Vented rear wall of a graphics card enclosure, 20,000 a year. Datum: middle of the case's lower rear edge; x right, y forward, z up (mm). Outer face at y 1.2; sides within x ±97.6.

Fixings (x, z):
- base (±59.5, 5.3)
- left cover (-94.2, 71), (-94.2, 194), (-44, 229)
- top rail (-68.7, 227), (-19.3, 227)
- slot frame x 9.5 and 85.8, z 34 and 113.7
- lid, M3 (84.5, 203.5)

Supply: face 86 x 150 from (-83, 61), 6-32 screws (-77, 67), (-77, 205), (-13, 67), (-3, 181); plug push 60 N.

Card brackets: centres x 30.6, 50.92, 71.24; rear face y 14.2; heads on z 129.9; screws 6-32, 9.2 left of centre, y 9.1; tails 10.2 wide, down to z 9.9.

Ports: USB-C 8.94 x 3.16 (-50.6, 23.2); Ethernet 15.9 x 13.5 (-34.1, 28.4), behind the wall with its face at y 2.7; USB-A 5.72 x 13.1 (-18, 28.9), (-5.1, 28.9).

Side panel: 7 wide hooks, y 10, hang on the right edge at z 46 and 156.

Nearly everything here is position, so I want all of it pierced in one tool: 1.0 mm DC01 steel in a progressive die, then powder coated with threads and earth faces masked. The two left cover holes at x -94.2 end 0.05 mm from the side flange's bend, which would pull them oval if they were pierced in the flat sheet. So they are pierced after that bend, at a later station of the same die. The punch works from inside the flange and the die lies outside, as a die inside would have only 1.05 mm of wall between hole and flange.

The top and bottom of the card recess are folded from the panel itself; the slot frame forms its back and sides. A 12.2 mm shelf carries the bracket heads and an 18 mm ledge has slots for the tails, 0.7 mm wider than the tail on each side. Collars drawn under the shelf double the thread to 2 mm, which gives a 6-32 screw 2.5 turns.

The supply's window stays inside its 86 x 150 face and leaves metal round the four screws. A 60 N push on the plug is 30 N a screw, even if only two of them carry it.

Side flanges 12.5 mm deep stiffen the wall. In the right one, two notches 14 mm high let the side panel's hooks in and leave 4.5 mm of flange. The vents are 3 mm at 4 mm pitch, so the webs are as wide as the sheet is thick, which a punch can hold.

The model, in CadQuery:

```python
"""Rear panel."""

from math import dist, radians, sqrt, tan
import cadquery as cq

WIDTH, HEIGHT = 198, 234
DEPTH = 382
SKIN, WALL, BRACKET = 1.2, 1.0, 0.8  # sheet of covers, frame and slot covers; flanges are bent on a radius of their thickness
PLAY, FIT = 0.2, 0.7  # clearances before coating: a close one, and one for faces that lie some bends apart
SIDE = WIDTH / 2
EDGE = 2 * SKIN  # outer radius of a cover's flange
INSIDE = SKIN + WALL  # inner face of the rear panel
BASE_TOP = 21
THUMB = (84.5, 203.5)
POST_X = SIDE - SKIN - PLAY  # outer face of the side flanges
POST, POST_Z, POST_NOTCH = 12.5, (29, 222), (4.5, 14)  # the notches take the side panel's hooks: root and height
WALL_CORNER, WAIST, WAIST_Z = 8, 92, (BASE_TOP, 26)
VENT_D, VENT_PITCH, VENT_RISE = 3, 4, 3.5
VENT_RIGHT, VENT_TOP, VENT_ROWS = 87.5, 220.2, 3 * [44] + 13 * [19]
RIVET_HOLE = 2.7
RIVET_CLEAR = 2.9
BASE_RIVETS = [(-59.5, 5.3), (59.5, 5.3)]
SIDE_RIVETS, TOP_RIVET = [(-94.2, 71), (-94.2, 194)], (-44, 229)  # pierce the side ones after the flange's bend, from inside: they end 0.05 from it
COVER_RIVETS = [*SIDE_RIVETS, TOP_RIVET]
RAIL_RIVETS = [(TOP_RIVET[0] + side * 24.7, 227) for side in (-1, 1)]
UNC_D = 3.5
UNC_CLEAR = 4
COLLAR = 1
CLINCH_HOLE = 4.2
LANCE_RISE = 30
LANCE_BITE = SKIN / 2 * tan(radians(LANCE_RISE / 2)) + (SKIN + WALL) / tan(radians(LANCE_RISE))  # so far from its root a tab wedges on a wall
PANEL_LANCES = [(y, z) for y in (10, DEPTH - 10) for z in (50, 160)]
STANDOFF = 20
BOARD_T = 1.6
BOARD_TOP = STANDOFF + BOARD_T
CARD_SEAT, CARD_RISE = 3.4, 104.9  # PCI Express: board to the socket's floor, and from there to the bracket's head
SHELF = BOARD_TOP + CARD_SEAT + CARD_RISE  # the heads lie on this
SLOT_PITCH = 20.32
BRACKET_W = 18.4
TAIL_W = 10.2
HEAD_SCREW = 5.1
BAY_X, BAY_Z, BAY_DEPTH, RELIEF = (13.8, 81.5), (15.2, SHELF - WALL), 13, 1.8
BAY_FACE = SKIN + BAY_DEPTH  # the brackets lie against this
OPENINGS = [29.6 + i * SLOT_PITCH for i in range(3)]
BRACKETS = [x + 1 for x in OPENINGS]
BRACKET_SCREWS = [(x - BRACKET_W / 2, BAY_FACE - HEAD_SCREW) for x in BRACKETS]
FRAME_RIVETS = [(x, z) for x in (BAY_X[0] - 4.3, BAY_X[1] + 4.3) for z in (34, 113.7)]
ATX_AT, ATX_HOLES = (-83, 61), [(6, 6), (6, 144), (70, 6), (80, 120)]
SUPPLY_SCREWS = [(ATX_AT[0] + x, ATX_AT[1] + z) for x, z in ATX_HOLES]
SUPPLY_WINDOW = [(-75.5, 199.5), (-75.5, 72), (-62.5, 63.5), (-21.5, 63.5), (-13, 72), (-1.3, 64.5), (-1.3, 173.5),
                 (-7.3, 176.5), (-7.3, 185.5), (-1.3, 192), (-1.3, 206.5), (-64.5, 206.5)]
USB_C_X, RJ45_X, USB_A_X = -50.6, -34.1, (-18, -5.1)
USB_C, RJ45, USB_A = (8.94, 3.16, 10.5), (15.9, 13.5, 21.5), (5.72, 13.1, 19)  # width, height, length
USB_A_LIFT = 0.7


def across(y):
    """The x, z plane at y; it faces the rear."""
    return cq.Workplane("XZ", origin=(0, y, 0))


def block(x, y, z):
    """A box between two values on each axis."""
    return cq.Workplane(origin=(x[0], y[0], z[0])).box(x[1] - x[0], y[1] - y[0], z[1] - z[0], centered=False)


def holes(centres, diameter):
    """Cutter for round holes through the wall."""
    return across(INSIDE).pushPoints(centres).circle(diameter / 2).extrude(WALL)


def windows(centres, width, height, radius):
    """Cutter for rectangular openings with rounded corners through the wall."""
    return across(INSIDE).pushPoints(centres).rect(width, height).extrude(WALL).edges("|Y").fillet(radius)


def flange(start, web, length, leg, tip=1.5):
    """A square bend along the outer corner from start, with its leg along y.

    web points along the sheet that it leaves; the bend runs in the direction of web x y.
    """
    web = cq.Vector(*web)
    radius = 2 * WALL
    outer, inner = radius - radius * sqrt(0.5), radius - WALL * sqrt(0.5)
    return (
        cq.Workplane(cq.Plane(origin=start, xDir=web, normal=web.cross(cq.Vector(0, 1, 0))))
        .moveTo(radius, 0)
        .threePointArc((outer, outer), (0, radius))
        .lineTo(0, leg)
        .lineTo(WALL, leg)
        .lineTo(WALL, radius)
        .threePointArc((inner, inner), (radius, WALL))
        .close()
        .extrude(length)
        .edges(cq.selectors.ParallelDirSelector(web))
        .fillet(tip)
    )


def notched_post():
    """The right flange, with notches for the side panel's hooks."""
    root, height = POST_NOTCH
    post = flange((POST_X, SKIN, POST_Z[1]), (-1, 0, 0), POST_Z[1] - POST_Z[0], POST)
    for low in sorted({z - LANCE_BITE for _, z in PANEL_LANCES}):
        post = post.cut(block((POST_X - 2 * WALL, POST_X + WALL), (SKIN + root, SKIN + 2 * POST), (low, low + height)))
        for level, radius in ((low, 0.5), (low + height, 1.5)):
            post = post.edges("|X").filter(lambda e: abs(e.Center().z - level) < 0.01).fillet(radius)
    return post


def end_wall():
    """The plain wall with its side flanges and the rivet holes for base, cover and top rail."""
    wall = (
        across(INSIDE)
        .center(0, HEIGHT / 2)
        .rect(2 * (POST_X - 2 * WALL), HEIGHT - 2 * EDGE)
        .extrude(WALL)
        .edges("|Y")
        .fillet(WALL_CORNER)
    )
    waist = [(x, sum(WAIST_Z) / 2) for x in (-SIDE, SIDE)]
    return (
        wall.cut(windows(waist, 2 * (SIDE - WAIST), WAIST_Z[1] - WAIST_Z[0], 1))
        .union(flange((-POST_X, SKIN, POST_Z[0]), (1, 0, 0), POST_Z[1] - POST_Z[0], POST))
        .union(notched_post())
        .cut(holes(BASE_RIVETS + COVER_RIVETS, RIVET_HOLE))
        .cut(holes(RAIL_RIVETS, RIVET_CLEAR))
    )


vents = [(VENT_RIGHT - (i + j % 2 / 2) * VENT_PITCH, VENT_TOP - j * VENT_RISE) for j, n in enumerate(VENT_ROWS) for i in range(n)]
vents = [v for v in vents if dist(v, THUMB) > 6]
left, right = BAY_X[0] + RELIEF, BAY_X[1] - RELIEF

# openings for the power supply and the board's sockets
panel = (
    end_wall()
    .cut(across(INSIDE).polyline(SUPPLY_WINDOW).close().extrude(WALL).edges("|Y").fillet(1))
    .cut(across(INSIDE).center(USB_C_X, BOARD_TOP + USB_C[1] / 2).slot2D(USB_C[0] + 0.8, USB_C[1] + 0.8).extrude(WALL))
    .cut(windows([(RJ45_X, BOARD_TOP + RJ45[1] / 2 + 0.3)], RJ45[0] - 1.1, RJ45[1] - 0.7, 0.5))
    .cut(windows([(x, BOARD_TOP + USB_A_LIFT + USB_A[1] / 2) for x in USB_A_X], USB_A[0] + 0.8, USB_A[1] + 0.8, 0.5))
)

# bay for the cards' brackets
panel = panel.cut(block(BAY_X, (SKIN, INSIDE), (BAY_Z[0] - 2 * WALL, BAY_Z[1] + 2 * WALL)))
for relief in ((BAY_X[0], left), (right, BAY_X[1])):
    panel = panel.cut(block(relief, (SKIN, INSIDE), (BAY_Z[0] - 2.5 * WALL, BAY_Z[1] + 2.5 * WALL)))
panel = panel.union(flange((right, SKIN, BAY_Z[1]), (0, 0, 1), right - left, BAY_DEPTH - BRACKET))  # shelf for the heads
panel = panel.union(flange((left, SKIN, BAY_Z[0]), (0, 0, -1), right - left, BAY_DEPTH + 5))  # ledge for the tails
for y, width, depth, radius in (
    (BAY_FACE - 3.5, 14.5, 5, 1),
    (BAY_FACE - 1.5, TAIL_W + 2 * FIT, 2 * (1.5 + BRACKET + FIT), 0.5),
):
    panel = panel.cut(
        cq.Workplane(origin=(0, 0, BAY_Z[0]))
        .pushPoints([(x, y) for x in BRACKETS])
        .rect(width, depth)
        .extrude(-WALL)
        .edges("|Z")
        .fillet(radius)
    )

# drawn collars under the shelf, tapped 6-32
panel = panel.union(
    cq.Workplane(origin=(0, 0, BAY_Z[1])).pushPoints(BRACKET_SCREWS).circle((UNC_D + WALL) / 2).extrude(-COLLAR)
).cut(
    cq.Workplane(origin=(0, 0, SHELF)).pushPoints(BRACKET_SCREWS).circle(UNC_D / 2).extrude(-(WALL + COLLAR))
)

for centres, diameter in ((SUPPLY_SCREWS, UNC_CLEAR), (FRAME_RIVETS, RIVET_CLEAR), ([THUMB], CLINCH_HOLE), (vents, VENT_D)):
    panel = panel.cut(holes(centres, diameter))

result = panel
```
